Small gear between a planetary gearhead and the hollow wheel that rolls a robot's forearm. Lengths are from the gearhead's mounting face.

Mates with:
- Wheel: 112 straight teeth, module 1.5, at 99 centres, toothed from 12 to 26. The pair may have 0.09 of backlash, half of it from the wheel.
- Shaft: 14 k6 with a 5 mm key. A shoulder of 17 diameter lies at 11; the shaft ends at 24.5, with an M5 thread in its end.
- A fixed plate closes the gear room at 31.

The wheel's torque is 64 N m rated and 150 N m at peak, reversing constantly. The gearhead's bearings must not be loaded by pressing anything on. The room is greased and sealed. Yearly need: 60.

At 99 centres, module 1.5 and 112 teeth leave 20 for this gear. The peak brings 150 / 5.6 = 27 N m, so 27 / 0.015 = 1.8 kN on a tooth. With a form factor of 0.32 that is about 270 MPa at the root. I choose 42CrMo4, turned, hobbed and broached, with induction-hardened teeth against the reversing load.

The teeth run from 11 to 27, one beyond the wheel's at each end, so that small axial errors cost no contact.

The bore is ground to H7, a push fit on k6. An M5 screw with a washer then draws the gear against the shoulder, so the gearhead's bearings feel no press. The washer lies in a recess of 20, 2 deep. On top of the gear, washer and screw head would reach 31.75 and touch the plate; sunk, they end at 29.75. The recess's floor stands 0.5 beyond the shaft's end, so the screw clamps the gear.

The part in FreeCAD (millimetres):

```python
"""J4 pinion. In the gearhead's coordinates. Its H7 bore slides on the keyed shaft, and an end screw draws it against the shoulder: no press loads the gearhead's bearings."""

import math
import FreeCAD as App
import Part
from FreeCAD import Vector

KEY = {12: (4, 1.5), 14: (5, 2), 19: (6, 2.5), 24: (8, 3)}  # DIN 6885: width and stand-out, by shaft
MODULE = 1.5
J4_BACKLASH = 0.09
J4_TEETH = (20, 112)
GEARHEAD_SHAFT = 14
J4_PINION, J4_PINION_RECESS, END_WASHER = (11, 27), 20, (5.5, 18, 2)  # from the gearhead's seat; the ISO 7094 washer lies sunk in the pinion's face
END_WASHER_Z = J4_PINION[1] - END_WASHER[2]


def polar(radius, degrees, z=0):
    return Vector(radius * math.cos(math.radians(degrees)), radius * math.sin(math.radians(degrees)), z)


def block(x0, x1, y0, y1, z0, z1):
    return Part.makeBox(x1 - x0, y1 - y0, z1 - z0, Vector(x0, y0, z0))


def rod(diameter, z0, z1):
    return Part.makeCylinder(diameter / 2, z1 - z0, Vector(0, 0, z0))


def keyway(shaft, z0, z1):
    width, out = KEY[shaft]
    return block(0, shaft / 2 + out + 0.3, -width / 2, width / 2, z0, z1)


def spline(points):
    curve = Part.BSplineCurve()
    curve.interpolate(points)
    return curve.toShape()


def teeth(count, z0, z1, backlash):
    """An involute spur gear of 20 degrees, with a tooth on +x."""
    pitch = MODULE * count / 2
    base, tip, root = pitch * math.cos(math.radians(20)), pitch + MODULE, pitch - 1.25 * MODULE
    involute = lambda r: math.degrees(math.tan(math.acos(base / r)) - math.acos(base / r))
    half = lambda r: math.degrees((math.pi * MODULE - backlash) / 4 / pitch) + involute(pitch) - involute(max(r, base))
    radii, edges = [root, (root + pitch) / 2, pitch, tip], []
    for k in range(count):
        mid, step = 360 * k / count, 360 / count
        up = [polar(r, mid - half(r), z0) for r in radii]
        down = [polar(r, mid + half(r), z0) for r in radii[::-1]]
        edges += [
            spline(up),
            Part.LineSegment(up[-1], down[0]).toShape(),
            spline(down),
            Part.LineSegment(down[-1], polar(root, mid + step - half(root), z0)).toShape(),
        ]
    return Part.Face(Part.Wire(edges)).extrude(Vector(0, 0, z1 - z0))


pinion = teeth(J4_TEETH[0], *J4_PINION, J4_BACKLASH)
pinion = pinion.cut(rod(GEARHEAD_SHAFT, *J4_PINION))
pinion = pinion.cut(rod(J4_PINION_RECESS, END_WASHER_Z, J4_PINION[1]))
pinion = pinion.cut(keyway(GEARHEAD_SHAFT, *J4_PINION))

result = pinion.removeSplitter()
Part.show(result)
```
